A cable bundle runs up a 78 mm wide open channel in the outer face of a robot's upper arm and needs a guard there, as well as firm support where it swings out of the channel at each end. Taking heights from the shoulder axis and distances outward from the arm's face, M6 threads lie at 214 and 426 mm, 36 mm to each side of the centre line. The bundle enters leaning 19° outward and leaves leaning 27°, and is gripped by saddles on the arm side, whose feet are centred 149 mm up and 16.5 mm out, and 481 mm up and 17.7 mm out; each saddle is 14 mm wide and has two M4 nuts 62 mm apart. The yearly number is 1,500.

Guard and cable supports can be one piece if the ends of the cover bend outward with the cable. A strip of 2 mm DC01, 86 mm wide, lies flat on the arm for about 250 mm and overlaps the 78 mm channel by 4 mm on each side. Its lower flap rises at 19° and its upper one at 27°, so the saddles sit square to the bundle.

The saddle holes lie 14 mm from the flap ends and 62 mm apart, 4.5 mm across for M4. Four 6.6 mm holes take the M6 screws into the arm. The free corners have a 5 mm radius, since the cable moves beside them.

Laser cutting and two bends with a 2 mm inside radius make it without special tools. Powder coating protects the cut edges.

CAD program (CadQuery, mm):

```python
"""Arm cable cover. z is the height above the shoulder axis; the arm's outer face lies at y = -158, and -y is outward."""

import cadquery as cq

CENTRE = (0, 0)
SHEET, BEND_R = 2, 2
CLEAR = {3: 3.4, 4: 4.5, 5: 5.5, 6: 6.6, 8: 9, 10: 11, 12: 13.5, 16: 18, 20: 22}


def grid(du, dv, centre=CENTRE):
    return [(centre[0] + i * du / 2, centre[1] + j * dv / 2) for i in (-1, 1) for j in (-1, 1)]


ARM_Y = (-158, -100)
ARM_COVER_W = 86
ARM_COVER = [(-180, 136), (ARM_Y[0] - 1, 197), (ARM_Y[0] - 1, 446), (-183, 493)]  # y, z of the sheet's middle
ARM_COVER_SCREWS = grid(72, 212, (0, 320))
CLAMP_SPAN = 62
CLAMP_IN = 14


def folded(middle, thickness=SHEET):
    """The sharp-cornered outline of a strip of sheet bent along a line through its middle."""
    points = [cq.Vector(*p) for p in middle]
    runs = [(b - a).normalized() for a, b in zip(points, points[1:])]
    sides = {-1: [], 1: []}
    for p, a, b in zip(points, runs[:1] + runs, runs + runs[-1:]):
        for hand, edge in sides.items():
            q = p + cq.Vector(-a.y - b.y, a.x + b.x) * (hand * thickness / 2 / (1 + a.dot(b)))
            edge.append((q.x, q.y))
    return sides[-1] + sides[1][::-1]


def flap_plane(tip, root):
    """In the middle of a flap's sheet, opposite the feet of the saddle on its arm side: y along the cable."""
    tip = cq.Vector(0, *tip)
    run = (cq.Vector(0, *root) - tip).normalized()
    return cq.Plane(tip + run * CLAMP_IN, (1, 0, 0), cq.Vector(1, 0, 0).cross(run))


cover = cq.Workplane("YZ").polyline(folded(ARM_COVER)).close().extrude(ARM_COVER_W / 2, both=True)

# corners of the flaps
cover = cover.edges().filter(lambda e: abs(e.Length() - SHEET) < 1e-3).fillet(5)

# bends, inside and outside
cover = cover.edges("|X").filter(lambda e: abs(e.Center().y - (ARM_Y[0] - SHEET)) < 1e-3).fillet(BEND_R)
cover = cover.edges("|X and >Y").fillet(BEND_R + SHEET)

# screws to the arm
cover = cover.cut(
    cq.Workplane("XZ", origin=(0, ARM_Y[0], 0))
    .pushPoints(ARM_COVER_SCREWS)
    .circle(CLEAR[6] / 2)
    .extrude(3, both=True)
)

# screws of the cable saddles on the flaps
for tip, root in ((ARM_COVER[0], ARM_COVER[1]), (ARM_COVER[3], ARM_COVER[2])):
    cover = cover.cut(
        cq.Workplane(flap_plane(tip, root))
        .pushPoints([(-CLAMP_SPAN / 2, 0), (CLAMP_SPAN / 2, 0)])
        .circle(CLEAR[4] / 2)
        .extrude(3, both=True)
    )

result = cover
```
